Each drive wheel of a walking-training robot has its motor inside and turns on an axle that stands still. 300 axles a year.

Distances run outboard from the wheel's middle plane.
- The axle is held between two steel cheeks, 3.4 mm thick, with inner faces at −22 and +22 mm. The inboard cheek has two 5.5 mm holes, 8 mm each side of centre, and an opening between them for leads. The outboard cheek has a 10.2 mm slot, open at one side, so the wheel slides in; an M12 nut closes it.
- A 6805 bearing (25 × 37 × 7) lies at −18 to −11 mm, and a 6001 (12 × 28 × 8) at 11 to 19. A loose spacer, 16 mm across, follows from 19 to 21.5 mm; the nut draws the outboard cheek in and clamps it, the spacer and the 6001's inner ring against the axle.
- The motor's stator has a 24 mm bore, with a flat 11 mm from centre, and sits at −2 to 8 mm. It reacts up to 5 N m.
- Three motor cores and a signal lead must pass from the stator to the inboard side.

The bearings must be coaxial or the rotor's air gap wanders, so both seats are turned in one chucking from C45 bar. Between them a collar, 27 mm across, stands from −10.8 to −2 mm, and the stator seats against its outboard face. The stator's seat is 0.08 mm under its bore, for adhesive, and a flat at 11 mm takes the torque if the bond fails.

Outboard, the axle steps to 16 mm and then to 11.97, which gives the small bearing a shoulder at 11 mm. The large bearing's seat is 24.97 mm, so it slides on when the wheel is closed.

The leads can't leave along the axis past the nut. A 7 mm hole slants at 45° from the inboard face, under the bearing, to the collar's side. On that side it also breaks into the last 2.5 mm of the bearing's seat. On a 28 mm collar it would leave a lip only 0.05 mm thick at the outboard face, which could burr, hold the stator off its seat and cut the leads; rounding would only sharpen it. At 27 mm the hole leaves 0.55 mm there, of which 0.34 mm remains after rounding, and the stator still has a face 1.5 mm wide to sit on. Before plating, the hole's edges at the inboard face and on the collar's side are rounded by 0.5 mm to spare the leads. Inboard of the collar they are only deburred, so that the bearing keeps its seat. Two M5 threads beside the hole hold the inboard end. At the other end, flats 10 mm apart enter the slot and stop the axle turning. Zinc plating protects it.

The small bearing comes pressed into the rotor and must slide on. 5 to 8 µm of zinc would take a 12.00 mm seat to 12.010–12.016 mm, and a 6001's bore is 11.992–12.000: 0.010 to 0.024 mm too tight. So the seat is turned to 11.97 mm; the zinc then brings it to 11.980–11.986, which slides.

CAD program (build123d, mm):

```python
"""Axle."""

import math
from build123d import *

SIDES = (1, -1)


def tan(degrees):
    return math.tan(math.radians(degrees))


YOKE_GAP = 44
AXLE_D = 11.97  # as turned; bearing 6001 slides on over the zinc; M12
AXLE_FLATS = 10
AXLE_END = 31.8
AXLE_FLAT_FROM = 20.5
BOSS_D, COLLAR_D, COLLAR_AT, STATOR_BORE, STATOR_FLAT, SHOULDER_D = 24.97, 27, -10.8, 24, 11, 16  # bearing 6805 slides on, clear of the collar
SMALL_AT = 11
STATOR_SEAT = (-2, 8)
AXLE_SCREW_Y, AXLE_TAP, AXLE_DRILL = 8, 10.5, 12.5
LEAD_HOLE_D, LEAD_CROSSES, LEAD_MOUTH_R = 7, -21, 0.5
Z = Vector(0, 0, 1)


def pin(at, way, d, length, draft=0):
    """A round pin from a point; it narrows by its draft."""
    plane = Plane(at, z_dir=way)
    if draft:
        return Solid.make_cone(d / 2, d / 2 - length * tan(draft), length, plane)
    return Solid.make_cylinder(d / 2, length, plane)


def block(x0, x1, y0, y1, z0, z1):
    return Solid.make_box(x1 - x0, y1 - y0, z1 - z0, Plane((x0, y0, z0)))


def turned(profile):
    """A round body from its half section (radius, z)."""
    with BuildPart() as part:
        with BuildSketch(Plane.XZ):
            Polygon(*profile, align=None)
        revolve(axis=Axis.Z)
    return part.part


def drilled(at, way, d, depth, thread=0, tapped=0):
    """A blind hole with its drill point, and the thread in it at its major diameter."""
    mouth = [(thread / 2, 0), (thread / 2, tapped), (d / 2, tapped)] if thread else [(d / 2, 0)]
    return Plane(at, z_dir=way) * turned([(0, 0), *mouth, (d / 2, depth), (0, depth + d / 2 / tan(59))])


LEAD_WAY = Vector(-1, 0, 1).normalized()  # the leads cross the axle at 45 degrees
GLUE = 0.08
AXLE_PROFILE = [(0, -YOKE_GAP / 2), (BOSS_D / 2 - 0.8, -YOKE_GAP / 2), (BOSS_D / 2, -YOKE_GAP / 2 + 0.8), (BOSS_D / 2, COLLAR_AT),
                (COLLAR_D / 2 + 1, COLLAR_AT), (COLLAR_D / 2 + 1, STATOR_SEAT[0]), (STATOR_BORE / 2 - GLUE / 2, STATOR_SEAT[0]),  # clear of the bar, whose side the collar keeps
                (STATOR_BORE / 2 - GLUE / 2, STATOR_SEAT[1] - 0.5), (STATOR_BORE / 2 - GLUE / 2 - 0.5, STATOR_SEAT[1]), (SHOULDER_D / 2, STATOR_SEAT[1]),
                (SHOULDER_D / 2, SMALL_AT), (AXLE_D / 2, SMALL_AT), (AXLE_D / 2, AXLE_END - 1), (AXLE_D / 2 - 1, AXLE_END), (0, AXLE_END)]

with BuildPart() as part:
    add(pin(Z * -YOKE_GAP, Z, COLLAR_D, 2 * YOKE_GAP))  # a plain bar, in which the lead hole's outer mouth is rounded
    add(pin(Z * LEAD_CROSSES - LEAD_WAY * 10, LEAD_WAY, LEAD_HOLE_D, 45), mode=Mode.SUBTRACT)
    fillet(part.edges().filter_by(GeomType.BSPLINE), LEAD_MOUTH_R)
    add(turned(AXLE_PROFILE), mode=Mode.INTERSECT)
    fillet(part.edges().filter_by(GeomType.ELLIPSE).group_by(Axis.Z)[0], LEAD_MOUTH_R)  # the mouth in the inboard face
    for side in SIDES:
        add(Pos(0, side * (AXLE_FLATS / 2 + 5), 0) * block(-10, 10, -5, 5, AXLE_FLAT_FROM, 40), mode=Mode.SUBTRACT)
        add(drilled((0, side * AXLE_SCREW_Y, -YOKE_GAP / 2), Z, 4.2, AXLE_DRILL, 5, AXLE_TAP), mode=Mode.SUBTRACT)
    add(block(STATOR_FLAT, 20, -10, 10, STATOR_SEAT[0], 20), mode=Mode.SUBTRACT)

result = part.part
```
